The friction ring of a motor's holding brake is carried by a thin steel disc and clamped between two steel plates when the current is off.

Datum: the shaft's axis.
- Carrier: 41 mm outside, 1 mm thick, with twelve half-round notches of 1.2 mm radius in its rim. The lining must not come loose from it.
- Plates: one from 16.5 to 53.8 mm across, the other from 35 to 53.8 mm.
- Three 4.5 mm posts stand round the ring on a 49 mm circle.
- Clamping force 158 N. Hold 1.27 N m even if friction falls to 0.2.
- Thickness over both faces 5.0 mm. It sets a working gap of 0.2 mm, which may vary by only 0.03 mm together with the other parts.
- Spins free at up to 4500 rpm, near a coil at up to 130 °C.
- Yearly need: 10,000.

With the force given, torque comes from radius alone, so the ring lies as far out as the posts allow. At 43.6 mm it clears them by 0.45 mm. The inside is 37 mm, so both plates back the whole face. The mean radius is 20.15 mm, and 2 × 158 × 20.15 × 0.2 gives 1.27 N m, just the demand. At a friction of 0.4 it is 2.5 N m. The pressure is 158 N on 418 mm², 0.38 MPa.

Bakelite is pressed hot round the carrier's rim, with 2 mm on each side. It fills the twelve notches and locks there; at 2.5 N m each takes about 10 N. The bore lies 0.8 mm inside the notches, so they are closed in all round.

Moulding alone would not keep the thickness that the gap needs. The ring is pressed with stock and faced on both sides.

The model, in OpenSCAD:

```openscad
// Brake lining. Moulded round the carrier's rim, whose sizes it shares.

$fn = 96;

CARRIER_T = 1;
CARRIER_OD = 41;
CARRIER_NOTCHES = 12;
CARRIER_NOTCH_D = 2.4;  // the lining keys into them
LINING_T = 2;  // on each side of the carrier
LINING_ID = 37;
DISC_OD = 43.6;
DISC_T = CARRIER_T + 2 * LINING_T;

module ring(outer, inner) {
    difference() {
        circle(d = outer);
        circle(d = inner);
    }
}

module carrier_blank() {
    linear_extrude(CARRIER_T)
        difference() {
            circle(d = CARRIER_OD);
            for (k = [0 : CARRIER_NOTCHES - 1])
                rotate(360 / CARRIER_NOTCHES * (k + 0.5))
                    translate([CARRIER_OD / 2, 0])
                        circle(d = CARRIER_NOTCH_D);
        }
}

module lining() {
    difference() {
        translate([0, 0, -LINING_T])
            linear_extrude(DISC_T)
                ring(DISC_OD, LINING_ID);
        carrier_blank();
    }
}

lining();
```
